Deep in a pipette a stiff spring keeps the piston's seal in its seat. Between spring and seal goes the part wanted here, which also ends the plunger's travel. The datum is the seal's upper face, and heights run up.

- The seal's flange is 9.4 mm across with a 3.8 mm hole, and needs an even push.
- Spring: 1 mm wire, 9 mm across outside, 25 mm free, 2.4 N/mm. Its upper seat lies at 19.7 mm, and it must push with 16 to 17 N at rest.
- A moving sleeve about 6.4 mm across, with a 3.4 mm bore, must be stopped at 9.2 mm, under 40 N.
- The 2.85 mm piston slides through without touching.
- The chamber round it is 10 mm in bore.
- When the piston is taken out, spring and part must stay together.
- Needed: 50,000 a year.

The spring's force fixes the flange. For 16.3 N it must be squeezed by 6.8 mm, to 18.2, and 19.7 − 18.2 leaves a seat 1.5 mm high. The flange is 9.4 mm across, as wide as the seal, so the push is spread over it, and 0.3 mm is left to the chamber.

From the flange a tube rises inside the spring to 9.2 mm, and its end is the stop. It is 6.5 mm across at the foot, in a spring that measures 7 inside. At the top it has about 20 mm² of face, so 40 N puts 2 MPa on it.

Just above the flange a 7.2 mm spigot grips the first coils by 0.2 mm, which keeps spring and holder together on the bench.

The bore narrows from 3.9 mm at the top to 3.7 at the foot, for draft. The flange can shift by 0.3 mm in the chamber, so a bore of 3.1 at the foot, with only 0.13 round the piston, would let the holder touch it. This one leaves 0.4, and the piston slides clear even with the flange against the chamber's wall. I mould it in acetal, parted at the lower face, which leaves that face flat for the seal.

The part in build123d (millimetres):

```python
"""Seal holder."""

import math
from build123d import *

DRAFT = math.tan(math.radians(0.6))
PISTON_D = 2.85
FLANGE_H = 1.5
SECOND_STOP_Z = -17
BLOW_SPRING = (1, 9, 7, 25)
SPRING_GRIP = 0.2
BLOW_GUIDE_D = 6.5
SEAL_Z = -27
SEAL_D = 9.4
SEAL_H = 0.8


def half_section(*points):
    """A face in XZ from (radius, z) corners, to revolve."""
    return Face(Wire.make_polygon([(r, 0, z) for r, z in points]))


def drafted(d, z0, z1, x=0):
    """A round of diameter d at z0 that narrows toward z1."""
    return Solid.make_cone(d / 2, d / 2 - DRAFT * abs(z1 - z0), abs(z1 - z0), Plane((x, 0, z0), x_dir=(0, 1, 0), z_dir=(0, 0, z1 - z0)))


def spring_spigot(spring, z, way):
    """The spring's end coil grips it, which keeps spring and holder together."""
    wire, outer = spring[:2]
    r, end = (outer + SPRING_GRIP) / 2 - wire, z + way * 1.5 * wire
    return revolve(half_section((0, z), (r, z), (r, end), (r - 0.3, end + way * 0.6), (0, end + way * 0.6)), Axis.Z, mode=Mode.PRIVATE)


top = SECOND_STOP_Z - SEAL_Z - SEAL_H
with BuildPart() as holder:
    add(drafted(SEAL_D, 0, FLANGE_H))
    add([spring_spigot(BLOW_SPRING, FLANGE_H, 1), drafted(BLOW_GUIDE_D, FLANGE_H, top)])
    add(drafted(PISTON_D + 1.05, top, 0), mode=Mode.SUBTRACT)  # clears the piston even when the flange lies against the chamber's wall

result = holder.part
```
